Please design the insulation between a transformer's steel ring and its copper winding. The ring is strip-wound, annealed and varnished: 53 mm bore, 65 mm outside, 29 mm wide, with square edges. Bending or squeezing it spoils its magnetic quality.

A shuttle then pulls enamelled 0.75 mm wires tight over your part, all the way round. The winding runs at under 1 V but may reach 100 °C. In the eye there is room for up to 1 mm a side before the finished coil would foul the tunnel inside it. Cores vary a little in size as wound. 100,000 a year.

A moulded cup would need play for the core's varying size as well as its own wall, and the eye has only 1 mm a side. Tape follows each core as it was wound and does not strain it, so I use polyester tape laid by a toroidal taping machine.

Three layers of 0.1 mm tape, half-lapped on the outside, put six thicknesses there: some 0.6 mm. Toward the bore the laps crowd together, by 65/53, to just over seven thicknesses: some 0.74 mm. That cushions the square edges under the tight wires and leaves about 0.26 mm of the room in the eye. The model shows an even 0.6 mm. The layer is closed all round, since nothing has to pass through it.

The model, in build123d:

```python
"""Core wrap. Tape follows the core as it was wound, and does not strain it."""

from build123d import *

CORE_ID = 53
CORE_OD = 65
CORE_W = 29
CORE_WRAP_T = 0.6
RING_R, CORE_BUILD = (CORE_OD + CORE_ID) / 4, (CORE_OD - CORE_ID) / 2
under = 0
thickness = CORE_WRAP_T

with BuildPart() as shell:
    with BuildSketch(Plane.XZ):
        with Locations((RING_R, 0)):
            core = Rectangle(CORE_BUILD, CORE_W)
        offset(amount=under + thickness)
        offset(core, under, mode=Mode.SUBTRACT)
    revolve(axis=Axis.Z)

result = shell.part
```
